- Carries a switch's drive out through a cabinet wall to a pull-off lever. z runs outward from the tube's drive end, in mm.
- Driver: a 14 mm square post, corner radius 1.5, z 0 to 16. Two adjacent flats, the rear ones when open, have holes, diameter 4 and 2.4 deep, at z 10. This joint is permanent; no welding or brazing.
- A shim, 19 × 26, bears at z 0.
- Lever stub: 14 mm square, turned 45° to the post, z 25.5 to 58.5, where its 31 mm flange stops. A sprung ball stands 0.9 proud of one flat at z 35 and must catch.
- Two adjacent stub corners are cut to 7.8 from the axis; the others reach 9.3. Only the cut ones may pass the corner that points down and rearward when open.
- Load: 180 N on the grip, 141 from the axis and 91 beyond z 0.
- Touchable, so earthed through its ends. 30,000 a year.

Two squares must be joined without welding, one for good and one by hand. A round tube pressed in at both ends does both. S355 is ductile enough for that, and it is sawn and zinc plated first.

- **Section:** 25 × 2.5 mm. Its 20 mm bore slips over the post's corners, 18.6 mm across, before pressing. Strength is ample: where it is fluted it encloses about 280 mm², so 25 N·m ÷ (2 × 280 mm² × 2.5 mm) is some 18 MPa in torsion.
- **Drive end:** four flutes close onto the post's flats and carry the torque. Two pips, pushed 1.2 mm into the post's holes, stop the tube from pulling off.
- **Lever end:** four more flutes, turned by 45°, form a 14.2 mm square, so the stub slides in with 0.2 mm of play. Their flats end short of z 35, and the ball snaps out behind one. A flared mouth presses the ball in on entry.
- **Key:** a dent in one lobe reaches to 8.2 mm from the axis. It passes the cut corners and blocks the full ones, which leaves two lever positions.

The part in build123d (millimetres):

```python
"""Extension tube."""

from math import radians, tan
from build123d import *

WIDTH = 150
RIM = 3
BRACKET_T = 2
BRACKET_X = WIDTH / 2 - RIM
COLLAR_T = 1.5
WAVE_H = 1
SHIM_T = 0.5
WAVE_X = BRACKET_X + BRACKET_T + COLLAR_T
SQUARE = 14
TUBE_D = 25
TUBE_T, TUBE_L, POST_L, FLUTE_L, FLUTE_W, FLUTE_SLOPE = 2.5, 58.5, 16, 21, 8, 40
TUBE_X = WAVE_X + WAVE_H + SHIM_T
PIP_D, PIP_H, PIP_X, PIPS = 4, 1.2, TUBE_X + 10, (0, -90)  # the two rear flutes are staked into holes in the driver's post
KEY_R, KEY_AT = 8.2, 5  # a dent in the lower rear lobe passes only the stub's two cut corners
ON_BASE = (Align.CENTER, Align.CENTER, Align.MIN)


def fluted(under):
    """The solid that lies so far under the tube's outside. The outer flutes leave the lever's stub play."""
    high = 5
    width = FLUTE_W + 2 * under * tan(radians(45 - FLUTE_SLOPE / 2)) + 2 * high * tan(radians(FLUTE_SLOPE))
    with BuildPart() as jaw:
        with BuildSketch():
            SlotCenterToCenter(2 * FLUTE_L - FLUTE_W, width)
        extrude(amount=high, taper=FLUTE_SLOPE)
        fillet(jaw.edges().group_by(Axis.Z)[-1], 2 + under)
    with BuildPart() as solid:
        Cylinder(TUBE_D / 2 - under, TUBE_L, align=ON_BASE)
        for z, start, play in ((POST_L - FLUTE_L, 0, 0), (TUBE_L, 45, 0.1)):
            with Locations(*[Rot(0, 0, start + a) * Pos(SQUARE / 2 + play + TUBE_T - under + high, 0, z) * Rot(0, -90, 0) for a in range(0, 360, 90)]):
                add(jaw.part, mode=Mode.SUBTRACT)
        skin = solid.faces().sort_by(SortBy.AREA)[-1]
        rims = {edge for face in solid.faces() if face != skin and 0.1 < face.center().Z < TUBE_L - 0.1 for edge in face.edges()}
        fillet([edge for edge in skin.edges() if edge in rims], 3 - under)
    return solid.part


with BuildPart() as tube:
    add(fluted(0))
    add(fluted(TUBE_T), mode=Mode.SUBTRACT)
    with Locations((0, 0, TUBE_L - 2.5)):  # the mandrel's root coins a lead-in for the stub's ball
        Cone(SQUARE / 2, SQUARE / 2 + 1.3, 2.5, align=ON_BASE, mode=Mode.SUBTRACT)
    with Locations(*[Pos(0, 0, PIP_X - TUBE_X) * Rot(0, 0, a) * Rot(0, 90, 0) * Pos(0, 0, SQUARE / 2) for a in PIPS]):
        Cylinder(PIP_D / 2, 2 * PIP_H)
        with Locations((0, 0, TUBE_T)):
            Cylinder(PIP_D / 2, 2 * PIP_H, mode=Mode.SUBTRACT)
    with Locations(Pos(0, -KEY_R, TUBE_L - KEY_AT) * Rot(90, 0, 0)):  # the key
        Cone(1.5, 3.5, TUBE_T, align=ON_BASE)
        with Locations((0, 0, TUBE_T)):
            Cone(1, 3, TUBE_T, align=ON_BASE, mode=Mode.SUBTRACT)

result = tube.part
```
